- A support between the flat ceiling of a vehicle's parcel lockers and the thin roof skin above it. Four hold the roof up and down.
- The ceiling's top face is the datum, z = 0. The roof's underside lies at z 74.5.
- The roof must show no screws from outside. It has to come off for access to a circuit board, from inside the lockers: one M5 screw per support comes up through a 6.6 mm hole in the ceiling.
- Worst load: someone leans on the roof right over one support, 500 N.
- Dry space with cables running through; edges must not cut them.
- 1,200 a year.

With no screw allowed through the roof, the top needs a broad face for adhesive and the foot needs a thread. A channel gives both from one blank: a web 120 mm wide, with flanges that reach 25 mm to the same side, 74.5 mm high over all.

I fold it from 1.5 mm 5052. The load acts about 12 mm beside the web, so the bending stress is 500 × 12 / (120 × 1.5² / 6) = 133 MPa, against a yield of about 193. Sheet of 1.2 mm would reach 208 and stay bent.

The lower flange has one 6.4 mm hole for an M5 clinch nut, 15 mm from the web's back face, where the nut clears the bend. The upper flange stays whole for the bond. Tumbling takes the sharp edges off, for the sake of the cables.

CAD program (FreeCAD, mm):

```python
"""Roof stool."""

import FreeCAD as App
import Part
from FreeCAD import Vector

THIN = 1.5
BAND_RISE = 62
CREASE_Z = 1148
ROOF_Z = CREASE_Z + BAND_RISE
BOX_TOP = 1134
STOOL_SCREW = -15
CLINCH_HOLE = {4: 5.4, 5: 6.4, 6: 8.75}

WIDTH = 120
FLANGE = 22


def rounded_block(width, front, back, bottom, top, radius):
    """A block centred on x, with its two long back edges rounded."""
    block = Part.makeBox(width, back - front, top - bottom, Vector(-width / 2, front, bottom))
    edges = [e for e in block.Edges if abs(e.CenterOfMass.x) < 1e-6 and abs(e.CenterOfMass.y - back) < 1e-6]
    return block.makeFillet(radius, edges)


def make_roof_stool():
    height = ROOF_Z - THIN - BOX_TOP
    front = -2 * THIN - FLANGE
    # A channel open to the front, bent with an inner radius of THIN
    stool = rounded_block(WIDTH, front, 0, 0, height, 2 * THIN)
    stool = stool.cut(rounded_block(WIDTH + 2, front - 1, -THIN, THIN, height - THIN, THIN))
    # Clinch hole in the lower flange
    hole = Part.makeCylinder(CLINCH_HOLE[5] / 2, THIN + 2, Vector(0, STOOL_SCREW, -1))
    return stool.cut(hole).removeSplitter()


result = make_roof_stool()
Part.show(result)
```
